Design the lid of the housing for a drone's satellite receiver and compass. It sits on top of the aircraft, so signals must pass through it.

Heights are from the base's underside. The base is 78 mm across; its rim is at 4 mm, with a locating lip 74.6 mm across up to 5 mm. The round board's upper face is at 5.1 mm, and its aerial, 25 mm square at the centre, reaches 9.1 mm. Three 2.2 mm tapping screws come up through base and board at radius 25 mm, at 60°, 180° and 300° from the nose. Their tips reach 9.5 mm. A 3.5 mm cable, already connected, leaves toward the nose with its centre at 6 mm.

Staff must see which way the housing faces. Wind and dew, no great load. 50 a year.

Signals have to pass, so the lid is plastic without a metallic coat: PA12, powder printed and left white. At 50 a year a mould would not pay.

The shell is 1.5 mm thick and 78 mm across, flush with the base. It stands on the rim at 4 mm and fits over the locating lip with 0.2 mm all round. The roof is flat, 12.5 mm up, and leaves 1.9 mm above the aerial. Its edge falls away in a quarter ellipse.

Three 5.4 mm pillars come down to the board and clamp it against the base, so the same screws hold board and lid. Their 1.8 mm pilot holes end at 11 mm. The screw tips stop at 9.5, and 1.5 mm of roof stays closed above the holes.

The cable's opening is a 3.7 mm slot, open at the lower edge, so the lid drops over a cable that is already connected. A triangle sunk 0.4 mm into the roof points to the nose.

CAD program (CadQuery, mm):

```python
"""Puck lid."""

import cadquery as cq

TAPPING_PILOT = 1.8
BOARD_T = 1.6
PUCK_D = 78
PUCK_SEAM = 4
PUCK_H = 12.5
PUCK_WALL = 1.5
PUCK_SCREW_R = 25
PUCK_BOARD_Z = 3.5
PUCK_CABLE_D, PUCK_CABLE_Z = 3.5, 6  # the cable leaves toward the nose
POINTER_X, POINTER_R, POINTER_DEPTH = 19, 4, 0.4

outside, board_top = PUCK_D / 2, PUCK_BOARD_Z + BOARD_T


def dome(inset):
    return (
        cq.Workplane("XZ")
        .moveTo(outside - inset, PUCK_SEAM + 1.5)
        .ellipseArc(12 - inset, PUCK_H - PUCK_SEAM - 1.5 - inset, 0, 90)
        .lineTo(0, PUCK_H - inset)
        .lineTo(0, PUCK_SEAM)
        .lineTo(outside - inset, PUCK_SEAM)
        .close()
        .revolve(360, (0, 0), (0, 1))
    )


screws = cq.Workplane("XY", origin=(0, 0, board_top)).polarArray(PUCK_SCREW_R, 60, 360, 3)
posts = screws.circle(2.7).extrude(PUCK_H - board_top - 1)
pilots = screws.circle(TAPPING_PILOT / 2).extrude(PUCK_H - board_top - PUCK_WALL)

cable = (
    cq.Workplane("YZ", origin=(outside - 5, 0, PUCK_CABLE_Z - 2))
    .slot2D(4 + PUCK_CABLE_D + 0.2, PUCK_CABLE_D + 0.2, 90)
    .extrude(6)
)

# it points to the nose
pointer = (
    cq.Workplane("XY", origin=(POINTER_X, 0, PUCK_H))
    .polygon(3, 2 * POINTER_R)
    .extrude(-POINTER_DEPTH)
)

lid = dome(0).cut(dome(PUCK_WALL)).union(posts).cut(pilots).cut(cable).cut(pointer)

result = lid
```
